- One of a pair of side-by-side links that keep a robot's elbow level. Four a year.
- Datum: the lower pivot, on the bar's centre line.
- Pivots: pins with a pressed end of 6.03 mm diameter, 19.8 mm long, at 0 and 270 mm. Their collars lie on the bar's outer face.
- Spacers between the pair: 30 mm wide, centred at 90 and 205 mm, with lengthwise keys 6 mm wide and 5.5 mm deep.
- Pivot plates: 37 mm from the arm's middle plane, with bearings 5 mm wide for the pins.
- Behind: another link's face comes within 28 mm of the centre line.
- In front: a fixed stop, placed for a face 10 mm from the centre line.
- Load: about 160 N of push along the bar.
- Nothing may stand out from the outer face except the pins.

The spacers' keys need a lengthwise groove in the inner face, and the stop needs a face at 10 mm. Standard 20 x 20 mm slotted profile has both, so the bar is only sawn to 286 mm and drilled in a jig. A milled bar would need its grooves cut for no gain.

Two 6 mm holes are reamed 270 mm apart for the pressed pins. The jig matters here: unequal bars would bind the linkage. Each pin is held by the web between the slots, in two strips of 1.8 mm beside the core hole, 6 mm apart. The pivot bearing's middle lies 14.5 mm outside the web's, so the worse strip takes 160 × 14.5/6 + 80 = 467 N, or 43 MPa.

The bar runs 8 mm past each pivot, which leaves 5 mm beyond the hole.

Cross holes of 3.4 mm at 90 and 205 mm take the spacers' screws. The screw heads sink into the outer slot, so the face stays clear of the pivot plates.

The model, in CadQuery:

```python
"""Front bar, drawn lying down: the lower pivot is the origin, x runs to the upper pivot and z looks to the rear."""

import cadquery as cq

CELL = 20
SLOT, LIP, SLOT_INSIDE, SLOT_DEEP, SLOT_FLOOR = 6.2, 1.8, 11, 6.1, 5.6
CORE_BORE, PROFILE_CORNER = 4.2, 1.5
LOWER_L = 270
BAR_END = 8
FRONT_RUNGS = (90, 205)
PIN_D = 6
CLEAR = {3: 3.4}

start, end = -BAR_END, LOWER_L + BAR_END
section = cq.Workplane("YZ", origin=(start, 0, 0))

face, floor = CELL / 2, CELL / 2 - SLOT_DEEP
half = [
    (SLOT / 2, face),
    (SLOT / 2, face - LIP),
    (SLOT_INSIDE / 2, face - LIP),
    (SLOT_INSIDE / 2, floor + (SLOT_INSIDE - SLOT_FLOOR) / 2),
    (SLOT_FLOOR / 2, floor),
]
slot = section.polyline(half + [(-x, y) for x, y in half[::-1]]).close().extrude(end - start)

bar = section.rect(CELL, CELL).extrude(end - start).edges("|X").fillet(PROFILE_CORNER)
for angle in (0, 90, 180, 270):
    bar = bar.cut(slot.rotate((0, 0, 0), (1, 0, 0), angle))
bar = bar.cut(section.circle(CORE_BORE / 2).extrude(end - start))

screws = (
    cq.Workplane("XZ")
    .pushPoints([(x, 0) for x in FRONT_RUNGS])
    .circle(CLEAR[3] / 2)
    .extrude(CELL, both=True)
)
pins = (
    cq.Workplane("XZ")
    .pushPoints([(x, 0) for x in (0, LOWER_L)])
    .circle(PIN_D / 2)
    .extrude(CELL, both=True)
)

result = bar.cut(screws).cut(pins)
```
